This part closes one side of a belt-driven wrist and carries the outer end of its pitch axis. Origin: motor axis; z runs outward from the wrist's middle plane.

- It stands on a holder at z = 19, with M3 pilots 10 mm deep at x ±26.5, y 38 and 65. There is a 6.5 mm round seat at (26.5, 65) and a slot at (-26.5, 38), both 1.8 mm deep.
- Bearing 20 x 32 x 7 at y = 114, from z = 58.5 to 65.5; 80 N radial, thrust outward.
- Two belt idlers at y = 23, one each side, set between 11.5 and 15 mm from x = 0 and fitted after the belt. Each has an M3 screw with an 8 mm square nut under z = 58.5, and takes 20 N.
- Three screw heads turn on a 47 mm circle round the pitch axis, up to z = 59.7. They must be reachable with this part in place.
- The drive pulley, 28.5 mm across at the origin, must lift out freely.
- Needed: 100 a year.

I print it in PETG with the outer face on the bed, so posts and walls grow upward from a plate. The plate is 9.5 mm deep, hollowed to a 2.5 mm skin where the screw heads turn. A 39 mm boss holds the bearing, and a lip with a 29 mm bore takes the thrust on the outer ring.

Four 10 mm posts reach the holder, joined in pairs by 3 mm side walls with gussets. The M3 x 40 screws sit deep in the posts, at z = 49, which leaves 10 mm of thread in the holder, or about 8 mm at the two posts with pegs. Pegs on two posts fit the seat and the slot.

The idler slots are open at the sides, so the idlers slide in after the belt. Ribs keep the square nuts from turning. Each nut clamps a 3 mm floor under a 9 mm washer; 420 N of clamping holds far more than the belt's 20 N. Three 6.2 mm holes give a key access to the turning screws. The plate starts at y = 15, clear of the pulley.

CAD program (CadQuery, mm):

```python
"""Outer shell."""

import math
import cadquery as cq

M3_HEAD_BORE = 6.2
M3_COARSE = 3.6  # ISO 273 coarse, for the widely spaced screws of the frame
LEAD = 0.5  # lead-in on seats, journals and spigots
PUSH = 0.2  # play of a spigot, taken off the spigot
LAYER = 0.2  # of the prints
RIBS, RIB_D, RIB_PRESS = 8, 1.2, 0.3  # crush ribs in seats and on journals; their interference is twice a print's 0.15
PEG_D = 6.5
PEG_H = 1.4
SHELL_BEARING = (20, 32, 7)  # 6804
MOTOR_D = 63
FLANGE_HOLE = 3.2
FRAME_W = MOTOR_D
FRAME_WALL = 3
MOTOR_Z = 19
POST_D, POST_X, POST_Y = 10, 26.5, (38, 65)  # the shell's posts
POST_R = 3
PANEL_Y = 51.5
POSTS = [(side * POST_X, y) for side in (1, -1) for y in POST_Y]
LOCATING_POST, CLOCKING_POST = (POST_X, POST_Y[1]), (-POST_X, POST_Y[0])  # these two have pegs; the others stand flat
PITCH_Y = 114
BACKPLATE_CIRCLE = 47
SHELL_Z, MID = 58.5, 68  # its inner face and its outer face, both from the middle plane at z = 0
SHELL_SKIN, SHELL_RIM, SHELL_BOSS_D, SHELL_LIP_D, SHELL_EDGE = 2.5, 2.5, 39, 29, 1
TONGUE_W, TONGUE_Y, TONGUE_R = 50, (15, POST_Y[0] - POST_D / 2), 5  # carries the idlers, clear of the way to the pulley
GUSSET_Y, POST_SCREW_Z = 95, 49
SHELL_WINDOW = (34, 52, 10, 62)  # width, length, corner radius, y
SIDE_WINDOW = (12, 30, 39)  # length, height, z
IDLER_Y, IDLER_SLOT, IDLER_FLOOR, IDLER_WELL = 23, (11.5, 15), 3, 9.5  # the setting spans 2.3 mm of belt
IDLER_RIB = 2  # wide and high
SLOT_NUT = 8


def bore_section(d, z0, z1, lead=LEAD):
    """Half section of a bore that is entered at z0, with its lead-in."""
    way = math.copysign(lead, z1 - z0)
    return [(0, z0), (d / 2 + lead, z0), (d / 2, z0 + way), (d / 2, z1), (0, z1)]


def spigot_section(d, z0, z1, lead=LEAD):
    """Half section of a spigot or journal whose free end is z1, with its lead-in."""
    way = math.copysign(lead, z1 - z0)
    return [(0, z0), (d / 2, z0), (d / 2, z1 - way), (d / 2 - lead, z1), (0, z1)]


def turned(section):
    return cq.Workplane("XZ").polyline(section).close().revolve(360, (0, 0, 0), (0, 1, 0))


def crush_rib(z0, z1):
    """From a shoulder at z0 to a lead-in just short of z1."""
    return turned(spigot_section(RIB_D, z0, z1 - math.copysign(LEAD, z1 - z0), 0.4))


def ribbed_seat(d, z0, z1):
    """The room for an outer ring that enters at z0: a push fit, narrowed by crush ribs."""
    rib = crush_rib(z1, z0).val()
    ribs = (
        cq.Workplane("XY")
        .polarArray((d - RIB_PRESS + RIB_D) / 2, 180 / RIBS, 360, RIBS)
        .eachpoint(lambda loc: rib.moved(loc))
    )
    return turned(bore_section(d + PUSH, z0, z1)).cut(ribs)


def bridge_steps(bore, hole, slot=0):
    """Relief in the ceiling of a counterbore that opens to the bed (along +z here): a channel one layer deep and
    a square two deep, so that the printer lays straight bridges round the hole and needs no support."""
    outline = cq.Workplane("XY")
    outline = outline.slot2D(bore + slot, bore) if slot else outline.circle(bore / 2)
    channel = outline.extrude(-LAYER).intersect(
        cq.Workplane("XY").box(2 * (bore + slot), hole + 0.1, 4 * LAYER)
    )
    return channel.union(cq.Workplane("XY").rect(hole + 0.1 + slot, hole + 0.1).extrude(-2 * LAYER))


_, seat_d, seat_w = SHELL_BEARING
wall_x, slot_x, slot = FRAME_W / 2 - FRAME_WALL, sum(IDLER_SLOT) / 2, IDLER_SLOT[1] - IDLER_SLOT[0]

shell = (
    cq.Workplane("XY", origin=(0, 0, SHELL_Z))
    .moveTo(TONGUE_W / 2, TONGUE_Y[0])
    .lineTo(TONGUE_W / 2, TONGUE_Y[1])
    .lineTo(FRAME_W / 2, TONGUE_Y[1])
    .lineTo(FRAME_W / 2, PITCH_Y)
    .threePointArc((0, PITCH_Y + FRAME_W / 2), (-FRAME_W / 2, PITCH_Y))
    .lineTo(-FRAME_W / 2, TONGUE_Y[1])
    .lineTo(-TONGUE_W / 2, TONGUE_Y[1])
    .lineTo(-TONGUE_W / 2, TONGUE_Y[0])
    .close()
    .extrude(MID - SHELL_Z)
)
shell = (
    shell.edges("|Z")
    .edges(cq.selectors.BoxSelector((-FRAME_W, TONGUE_Y[1] - 1, 0), (FRAME_W, TONGUE_Y[1] + 1, 2 * MID)))
    .fillet(POST_R)
)
shell = shell.edges("|Z and <Y").fillet(TONGUE_R)
shell = shell.faces(">Z").edges().chamfer(SHELL_EDGE)

# hollow inside the rim, where the three screw heads turn
hollow_h = MID - SHELL_SKIN - SHELL_Z
hollow = (
    cq.Workplane("XY", origin=(0, (TONGUE_Y[1] + PITCH_Y) / 2, SHELL_Z))
    .rect(2 * POST_X - POST_D, PITCH_Y - TONGUE_Y[1])
    .extrude(hollow_h)
    .edges("|Z")
    .fillet(SHELL_WINDOW[2])
    .union(cq.Workplane("XY", origin=(0, PITCH_Y, SHELL_Z)).circle(FRAME_W / 2 - SHELL_RIM).extrude(hollow_h))
    .cut(cq.Workplane("XY", origin=(0, PITCH_Y, SHELL_Z)).circle(SHELL_BOSS_D / 2).extrude(hollow_h))
)
shell = shell.cut(hollow)

window = (
    cq.Workplane("XY", origin=(0, SHELL_WINDOW[3], SHELL_Z))
    .rect(*SHELL_WINDOW[:2])
    .extrude(MID - SHELL_Z)
    .edges("|Z")
    .fillet(SHELL_WINDOW[2])
)
shell = shell.cut(window)

# side walls with their gussets and windows
w, h, z = SIDE_WINDOW
side_window = [
    (PANEL_Y, z - h / 2),
    (PANEL_Y + w / 2, z + (w - h) / 2),
    (PANEL_Y + w / 2, z + (h - w) / 2),
    (PANEL_Y, z + h / 2),
    (PANEL_Y - w / 2, z + (h - w) / 2),
    (PANEL_Y - w / 2, z + (w - h) / 2),
]
for x in (wall_x, -FRAME_W / 2):
    wall = (
        cq.Workplane("YZ", origin=(x, 0, 0))
        .polyline([(POST_Y[0], MOTOR_Z), (POST_Y[1] + POST_D / 2, MOTOR_Z), (GUSSET_Y, SHELL_Z), (POST_Y[0], SHELL_Z)])
        .close()
        .polyline(side_window)
        .close()
        .extrude(FRAME_WALL)
    )
    shell = shell.union(wall)

posts = (
    cq.Workplane("XY", origin=(0, 0, MOTOR_Z))
    .pushPoints(POSTS)
    .rect(POST_D, POST_D)
    .extrude(SHELL_Z - MOTOR_Z)
    .edges("|Z")
    .fillet(POST_R)
)
shell = shell.union(posts)
peg = turned(spigot_section(PEG_D - PUSH, MOTOR_Z, MOTOR_Z - PEG_H, 0.3))
for x, y in (LOCATING_POST, CLOCKING_POST):
    shell = shell.union(peg.translate((x, y, 0)))

# ribs that keep the square nuts from turning
idlers = cq.Workplane("XY", origin=(0, IDLER_Y, SHELL_Z))
shell = shell.union(
    idlers.rarray(1, SLOT_NUT + PUSH + IDLER_RIB, 1, 2)
    .slot2D(TONGUE_W - TONGUE_R, IDLER_RIB)
    .extrude(-IDLER_RIB)
)

# slots that set the belt's tension, with a lead-in at each side
shell = shell.cut(
    cq.Workplane("XY", origin=(0, IDLER_Y, SHELL_Z))
    .rarray(TONGUE_W, 1, 2, 1)
    .slot2D(TONGUE_W - 2 * IDLER_SLOT[0] + FLANGE_HOLE, FLANGE_HOLE)
    .extrude(MID - SHELL_Z)
)
shell = shell.cut(
    cq.Workplane("XY", origin=(0, IDLER_Y, SHELL_Z))
    .rarray(TONGUE_W, 1, 2, 1)
    .polygon(4, FLANGE_HOLE + 4 * LEAD)
    .extrude(MID - SHELL_Z)
)

# wells for the washers and lock nuts
shell = shell.cut(
    cq.Workplane("XY", origin=(0, IDLER_Y, MID))
    .rarray(2 * slot_x, 1, 2, 1)
    .slot2D(slot + IDLER_WELL, IDLER_WELL)
    .extrude(SHELL_Z + IDLER_FLOOR - MID)
)
steps = bridge_steps(IDLER_WELL, FLANGE_HOLE, slot)
for x in (-slot_x, slot_x):
    shell = shell.cut(steps.translate((x, IDLER_Y, SHELL_Z + IDLER_FLOOR)))

shell = shell.cut(ribbed_seat(seat_d, SHELL_Z, SHELL_Z + seat_w).translate((0, PITCH_Y, 0)))
shell = shell.copyWorkplane(cq.Workplane("XY", origin=(0, PITCH_Y, MID))).hole(SHELL_LIP_D)
shell = (
    shell.copyWorkplane(cq.Workplane("XY", origin=(0, PITCH_Y, MID)))
    .polarArray(BACKPLATE_CIRCLE / 2, 0, 360, 3)  # for a key to the three turning screws
    .hole(M3_HEAD_BORE)
)
shell = (
    shell.copyWorkplane(cq.Workplane("XY", origin=(0, 0, MID)))
    .pushPoints(POSTS)
    .cboreHole(M3_COARSE, M3_HEAD_BORE, MID - POST_SCREW_Z)
)
steps = bridge_steps(M3_HEAD_BORE, M3_COARSE)
for x, y in POSTS:
    shell = shell.cut(steps.translate((x, y, POST_SCREW_Z)))

result = shell
```
